If the control fails, a welding arm swinging at 220°/s must be stopped before it tears its cables. Design the pin that does it. It hangs from the turning head, 129 mm from the swivel axis, and meets a fixed rib in the base.

Heights are below the head's seat face. Above that face the head has an aluminium boss, 42 mm across and 57 mm deep, to hold the pin. The rib's top lies 46 mm below the face; the base's floor is 108 mm below, and its wall is at a radius of 142 mm. The pin carries a bought urethane bush, 13.5 mm bore, 22 mm outside and 24 mm long, which must strike the rib.

The drive can push with 830 N m, which the pin must withstand without folding. The stretched arm brings about 370 J. The pin may be spent in such a crash, but mustn't snap or wreck the casting. 400 a year.

A pin that bends can absorb 370 J in a short space; a hard one would pass the blow to the casting. So it is turned from normalised C45 and left unhardened.

It is 20 mm across, pressed 50 mm deep into the boss. With the bush centred 57 mm below the seat, the drive's peak gives 830 / 0.129 × 0.057 = 367 N m. The section folds at 20³ / 6 × 305 MPa = 407 N m, so it holds, though its outer layers yield.

In a crash 370 / 407 = 0.91 rad, about 52° of bend. The tip's lower edge then overlaps the rib by only about 2 mm, and the bush rubs the base's wall. That needs a crash test.

This sum takes the drive as dead. If it still pushes at its peak, it uses up 367 of the pin's 407 N m, and the 40 left would need 370 / 40 = 9 rad to stop the arm: the pin folds past the rib, and the cables tear. A thicker pin is no cure. To stop the arm in 0.91 rad against that push, it would have to fold at 367 + 370 / 0.91 = 774 N m. That puts 774 × 12 / 57 = 163 N m on the pin where it enters the bush, whose bore leaves it only 14 mm across, and there it folds at 14³ / 6 × 305 MPa = 139 N m. So the control cabinet's designer is asked for a speed monitor, independent of the control, that cuts the drive's power within 50 ms, before the pin meets the rib. In that time the arm covers 11° at 220°/s. A plain limit switch there would trip in normal work, as the arm works to 170° and the pin meets the rib at 171°. So in those last 11° the monitor cuts the power only if the arm is faster than 40°/s, and the robot's programs must stay below that there. A slower arm brings at most 370 × (40 / 220)² = 12 J, which the pin absorbs in 12 / 40 = 0.3 rad even against the drive's peak.

At 45 mm the pin steps down to 14 mm. The shoulder backs the bush, which is stretched on and ends 1 mm short of the tip.

The model, in OpenSCAD, has only the pin:

```openscad
// Swivel stop pin. z = 0 is the head's seat face, and z runs down from it to the tip.

$fn = 96;

LEAD_IN = 0.5;  // chamfer on the pin's outer corners

STOP_PIN_D = 20;
SWIVEL_PIN_DEPTH = 50;
SWIVEL_PIN_FREE = 45;
SWIVEL_PIN_TIP = 14;
BUFFER_H = 24;

module swivel_stop_pin() {
    r = STOP_PIN_D / 2;
    tip_r = SWIVEL_PIN_TIP / 2;
    top = SWIVEL_PIN_FREE + BUFFER_H + 1;

    rotate_extrude()
        polygon([
            [0, -SWIVEL_PIN_DEPTH],
            [r - LEAD_IN, -SWIVEL_PIN_DEPTH],
            [r, -SWIVEL_PIN_DEPTH + LEAD_IN],
            [r, SWIVEL_PIN_FREE - LEAD_IN],
            [r - LEAD_IN, SWIVEL_PIN_FREE],
            [tip_r, SWIVEL_PIN_FREE],
            [tip_r, top - LEAD_IN],
            [tip_r - LEAD_IN, top],
            [0, top]
        ]);
}

swivel_stop_pin();
```
